- The last wheel and output shaft of a 40 kg cm servo. Heights are from the lower bearing's bottom face.
- Driven 3:1 by an 11-tooth pinion: module 0.5, 20°, shift +0.4, axis 11 mm away, z 1.8 to 6.85. Above it on the same axis is a 14.8 mm wheel, up to z 9.35.
- Lower bearing: 13 mm outside, z 0 to 3.5; its outer ring turns with this part, its inner ring stands on a post.
- Upper bearing: 6 mm bore, z 9.65 to 13.15. A seal runs on the 6 mm shaft at z 14.
- Horns: 25-tooth spline, 5.9 mm, 4 mm long, ending at z 19.75; M3 screw.
- A sensor carrier with a 2.95 x 2.3 mm stem is bonded in from below, its shoulder at z 3.7.
- 3.92 N m at stall, with 200 N of link pull; 2,000 a year.

Wheel and shaft are one piece, so no joint has to carry 3.92 N m. The tooth force is 3.92 / 0.00825 = 475 N, which calls for hardened 420 stainless. The blank is turned, the wheel hobbed and the spline shaped; then the part is hardened, and the bearing seats are ground. The spline can't be hobbed: a 20 mm hob would run out 2.6 mm beyond it, past the 0.5 mm neck and across the seal's track on the journal.

The wheel has 33 teeth and a 4.8 mm face. Its underside is hollowed to 13.01 mm to slide over the lower bearing, which tucks that bearing partly inside the wheel; 0.92 mm of rim remains under the teeth.

The neighbouring 14.8 mm wheel limits the shaft above the teeth. At 6.8 mm diameter it clears by 11 - 7.4 - 3.4 = 0.2 mm. A 0.5 mm fillet at its foot guards against cracks in hardening and leaves about 0.13 mm there. The 5.99 mm journal slides into the upper bearing with 0.1 mm of end float.

The weakest section in torsion is the 5.1 mm neck below the spline, hollow for the M3 thread: about 170 MPa at stall.

CAD program (CadQuery, mm):

```python
"""Output gear."""

import math
import cadquery as cq

BOSS_Z = 39.8
SPLINE_Z = 40.3
HEIGHT = 44.3
LEAD_IN = 0.2
OUTPUT_WHEEL = (0.5, 33, -0.4, 17.1)
PRESSURE_ANGLE = 20
BACKLASH = {0.3: 0.02, 0.4: 0.01, 0.5: 0.01}  # off each tooth, by module; with the bores' play, 0.6 degrees at the output
CENTRE_Z = 26.35
OUTPUT_T, SKIRT_D, SHAFT_SHOULDER_Z = 4.8, 14.6, 34.1  # 0.1 of end float under the upper bearing
SPLINE_TEETH, SPLINE_D, SPLINE_ROOT, SPLINE_ANGLE, SPLINE_CHAMFER = 25, 5.9, 5.3, 90, 0.3
NECK_D = 5.1
SHOULDER_R = 0.5  # against cracks in hardening
HORN_THREAD = 3
HORN_PITCH = 0.5
HORN_TAP = 6
HORN_DRILL = 7.5
BEARING_BORE = 6
BEARING_D = 13
BEARING_W = 3.5
OUTER_RING_BORE = 11
LOWER_BEARING_Z, SHOULDER_D, RING_RELIEF = 24.55, 6.8, 0.2
GEAR_SEAT, JOURNAL_D = BEARING_D + 0.01, BEARING_BORE - 0.01  # the ground seats slide onto the rings that turn with this part: the lower bearing's outer and the upper bearing's inner
CARRIER_SEAT = 3
CARRIER_SEAT_L = 2.3
BEARING_ROOF = LOWER_BEARING_Z + BEARING_W


def polar(r, angle):
    return r * math.cos(angle), r * math.sin(angle)


def turned(profile):
    """Revolves (diameter, z) corners about z."""
    return cq.Workplane("XZ").polyline([(d / 2, z) for d, z in profile]).close().revolve(360, (0, 0, 0), (0, 1, 0))


def flank(gear):
    """(radius, half angle of the tooth) along an involute flank, from the root or base circle to the tip."""
    module, teeth, shift, outside = gear
    a = math.radians(PRESSURE_ANGLE)
    base, root = module * teeth / 2 * math.cos(a), module * (teeth / 2 - 1.25 + shift)
    half = (math.pi / 2 + 2 * shift * math.tan(a) - BACKLASH[module] / module) / teeth + math.tan(a) - a
    t0, t1 = (math.sqrt((r / base) ** 2 - 1) for r in (max(base, root), outside / 2))
    rolls = [t0 + (t1 - t0) * k for k in (0, 0.4, 0.62, 0.82, 1)]
    return root, [(base * math.hypot(1, t), half - t + math.atan(t)) for t in rolls]


def gear_outline(gear, z):
    """All teeth of a gear at height z, one of them on +x."""
    root, side = flank(gear)
    step, foot = 2 * math.pi / gear[1], side[0][1]
    outline = cq.Workplane("XY", origin=(0, 0, z)).moveTo(*polar(root, -foot))
    for k in range(gear[1]):
        mid = k * step
        rising, falling = ([polar(r, mid + way * a) for r, a in side] for way in (-1, 1))
        if side[0][0] > root + 1e-6:
            outline = outline.lineTo(*rising[0])
        outline = (
            outline.spline(rising[1:], includeCurrent=True)
            .threePointArc(polar(side[-1][0], mid), falling[-1])
            .spline(falling[-2::-1], includeCurrent=True)
        )
        if side[0][0] > root + 1e-6:
            outline = outline.lineTo(*polar(root, mid + foot))
        outline = outline.threePointArc(polar(root, mid + step / 2), polar(root, mid + step - foot))
    return outline.close()


def output_levels():
    """Above the skirt's foot: the bearing's roof, the wheel's two faces, the shoulder, the neck, the spline and the tip."""
    return [z - LOWER_BEARING_Z for z in (BEARING_ROOF, CENTRE_Z, CENTRE_Z + OUTPUT_T, SHAFT_SHOULDER_Z, BOSS_Z, SPLINE_Z, HEIGHT)]


roof, under, over, shoulder, neck, spline, tip = output_levels()

# the spline, chamfered at the tip
groove = [(0, 0), polar(0.5, -math.radians(SPLINE_ANGLE / 2)), polar(0.5, math.radians(SPLINE_ANGLE / 2)), (0, 0)]
spline_section = (
    cq.Sketch()
    .circle(SPLINE_D / 2)
    .parray(SPLINE_ROOT / 2, 0, 360, SPLINE_TEETH)
    .polygon(groove, mode="s")
    .reset()
)
gear = cq.Workplane("XY", origin=(0, 0, spline)).placeSketch(spline_section).extrude(tip - spline)
gear = gear.cut(turned([(SPLINE_D - 2 * SPLINE_CHAMFER, tip), (2 * SPLINE_D, tip), (2 * SPLINE_D, tip - SPLINE_CHAMFER - SPLINE_D / 2)]))

# the shaft, the wheel and the skirt
gear = gear.union(turned([(0, over), (SHOULDER_D, over), (SHOULDER_D, shoulder), (JOURNAL_D, shoulder), (JOURNAL_D, neck - LEAD_IN), (JOURNAL_D - 2 * LEAD_IN, neck), (NECK_D, neck), (NECK_D, spline), (0, spline)]))
gear = gear.union(gear_outline(OUTPUT_WHEEL, under).extrude(OUTPUT_T))
gear = gear.union(cq.Workplane("XY").circle(SKIRT_D / 2).extrude(under))
gear = (
    gear.edges("%CIRCLE")
    .filter(lambda edge: abs(2 * edge.radius() - SHOULDER_D) < 0.01)
    .sort(lambda edge: edge.Center().z)[0]
    .fillet(SHOULDER_R)
)

# the bearing's seat, the relief over its inner ring and the carrier's seat
relief = roof + RING_RELIEF
seat_end = relief + CARRIER_SEAT_L + RING_RELIEF
gear = gear.cut(turned([(0, 0), (GEAR_SEAT + 2 * LEAD_IN, 0), (GEAR_SEAT, LEAD_IN), (GEAR_SEAT, roof), (OUTER_RING_BORE, roof), (OUTER_RING_BORE, relief), (CARRIER_SEAT, relief), (CARRIER_SEAT, seat_end), (0, seat_end)]))

# the blind tapped hole for the horn's screw
core = HORN_THREAD - HORN_PITCH
gear = gear.cut(turned([(0, tip), (HORN_THREAD + 2 * LEAD_IN, tip), (HORN_THREAD, tip - LEAD_IN), (HORN_THREAD, tip - HORN_TAP), (core, tip - HORN_TAP), (core, tip - HORN_DRILL), (0, tip - HORN_DRILL)]))

result = gear
```
